Warm nitrogen, up to 60 °C and 50 l/min, enters a vacuum vessel through a standing stainless pipe, 20 mm outside with a 16 mm bore. The part wanted closes the pipe's top and connects it to a bought elbow with a 1/8 NPT female port. The port faces down, and its face is 37 mm above the pipe's end. The elbow and the valves behind it weigh 0.43 kg and hang about 65 mm off the pipe's axis. The taper thread is made up with a spanner after the part is fixed to the pipe, and this must not strain the pipe. Both joints see high vacuum. Make 400 a year.

The elbow's port is female, so this end is a male 1/8 NPT thread, which a lathe cuts with its full taper. At the other end a 20.1 mm socket, 4 mm deep, drops over the pipe and is welded.

Stainless steel 304 matches the pipe. Hexagon bar, 25 mm across flats, gives the spanner flats without milling and still leaves 2.4 mm of wall round the socket at the flats. The hexagon is kept for 16 mm. A second spanner there takes the tightening torque, so the pipe does not.

Above it a 17 mm neck rises to just below the elbow's face, and a 6 mm bore runs through. The hanging valves put about 0.3 N m on the thread root, 8.8 mm outside and 6 mm inside, which gives about 5 N/mm².

The model, in OpenSCAD:

```openscad
// Purge adapter.

$fn = 96;

NPT = 10.3;
NPT_L = 7;
NPT_STAND_OFF = 3;
SLIP = 0.1;  // play of spigots and of welded and brazed sockets
PIPE_D = 20;
PIPE_TOP = 508;
PURGE_Z = 561;
PURGE_RISE = 16;
PURGE_SOCKET = 4;
PURGE_AF = 25;
PURGE_HEX = 12;
PURGE_TOP = PURGE_Z - PURGE_RISE - PIPE_TOP;
PURGE_BORE = 6;
eps = 0.01;

module hexagon(af, z, end) {
    translate([0, 0, z])
        cylinder(h = end - z, d = af / cos(30), $fn = 6);
}

difference() {
    union() {
        hexagon(PURGE_AF, -PURGE_SOCKET, PURGE_HEX);
        cylinder(h = PURGE_TOP - NPT_STAND_OFF, d = 17);
        cylinder(h = PURGE_TOP + NPT_L, d = NPT);  // male, so that the lathe cuts the full taper thread
    }
    translate([0, 0, -PURGE_SOCKET - eps])
        cylinder(h = PURGE_SOCKET + eps, d = PIPE_D + SLIP);
    translate([0, 0, -eps])
        cylinder(h = PURGE_TOP + NPT_L + 2 * eps, d = PURGE_BORE);
}
```
